Each driven wheel of our guide robot turns on an axle in two 6004 bearings (20 x 42 x 12). You're designing what holds them to the wheel's swing arm.

Datum: the arm's outer face on the wheel's axis, z outward. The arm is 30 thick with a 50 mm bore. Four M5 x 50 bolts on a 70 circle go through your part and the arm into the gearbox behind, whose threads are 14 deep. The inner bearing starts at z = 4, a 12 mm spacer ring follows, and the outer bearing ends at z = 40. A 25 mm axle collar passes behind them.

A cap, 56 across, closes the end at z = 42. Its spigot enters the 42 mm bore by 2, and four M3 screws on a 49 circle reach 6 into your part. The wheel turns round it all, 138 inside from z = 17.5 outward.

The tyre's load, at z = 40, reaches 370 N if the robot rests on two wheels. Floors are wet and gritty. 40 a year.

Alignment of the two bearings matters most, so this is one turned piece of 6061 with a single 42 mm bore, z = 4 to 42, for both. Both seats are cut in one chucking and can't be out of line.

With bearing centres at 10 and 34, a 370 N tyre load gives 370 x 30/24 = 463 N on the outer one and 93 N the other way on the inner.

A 36 mm bore leaves a 3 mm shoulder for the inner bearing's outer ring and clears the axle collar. The body is 56 across: its 7 mm wall has room for the cap's M3 threads, 9 deep, and the wheel turns freely round it.

The flange is 82 across, enough to seat the bolt heads. At 8 thick it lets the bolts reach 50 - 8 - 30 = 12 into the gearbox. A spigot 5 long, 0.04 under the arm's bore, centres the housing, so the bolts needn't.

CAD program (FreeCAD, mm):

```python
"""Bearing housing."""

import math
import FreeCAD as App
import Part
from FreeCAD import Vector

CLEAR = {3: 3.4, 4: 4.5, 5: 5.5, 6: 6.6, 8: 9, 10: 10.5}
PILOT_D = 50
BOLT_CIRCLE = 70
BEARING, SPACER, SHOULDER = (20, 42, 12), 12, 4  # 6004
HOUSING_FLANGE, HOUSING_D, HOUSING_BORE, SPIGOT = (82, 8), 56, 36, 5
STACK_END = SHOULDER + 2 * BEARING[2] + SPACER
CAP_SPIGOT = 2
CAP_CIRCLE = 49
HOUSING_END = STACK_END + CAP_SPIGOT
HANDS = (-1, 1)


def grid(dx, dy):
    return [(i * dx / 2, j * dy / 2) for i in HANDS for j in HANDS]


def drill(shape, z, points, d, depth):
    """Round holes from a height, along z."""
    return shape.cut([Part.makeCylinder(d / 2, depth, Vector(x, y, z)) for x, y in points])


BOLT_HOLES = grid(BOLT_CIRCLE / math.sqrt(2), BOLT_CIRCLE / math.sqrt(2))
CAP_HOLES = [(CAP_CIRCLE / 2 * math.cos(k * math.pi / 2), CAP_CIRCLE / 2 * math.sin(k * math.pi / 2)) for k in range(4)]
CAP_THREAD = 9
LEAD_IN = 0.5


def step(d, z0, z1):
    """A round step on the z axis."""
    return Part.makeCylinder(d / 2, z1 - z0, Vector(0, 0, z0))


def rims(shape, *corners):
    """The round edges on the z axis at each (diameter, z)."""
    return [
        e
        for e in shape.Edges
        if isinstance(e.Curve, Part.Circle)
        and any(abs(e.Curve.Radius - d / 2) < 0.1 and (e.Curve.Center - Vector(0, 0, z)).Length < 0.01 for d, z in corners)
    ]


part = step(PILOT_D - 0.04, -SPIGOT, 0)
part = part.fuse(step(HOUSING_FLANGE[0], 0, HOUSING_FLANGE[1]))
part = part.fuse(step(HOUSING_D, HOUSING_FLANGE[1], HOUSING_END))
part = part.cut(step(HOUSING_BORE, -SPIGOT, SHOULDER))
part = part.cut(step(BEARING[1], SHOULDER, HOUSING_END)).removeSplitter()
part = part.makeChamfer(LEAD_IN, rims(part, (PILOT_D, -SPIGOT), (BEARING[1], HOUSING_END), (HOUSING_FLANGE[0], 0), HOUSING_FLANGE))
part = drill(part, 0, BOLT_HOLES, CLEAR[5], HOUSING_FLANGE[1])
part = drill(part, HOUSING_END - CAP_THREAD, CAP_HOLES, 3, CAP_THREAD)

result = part
Part.show(result)
```
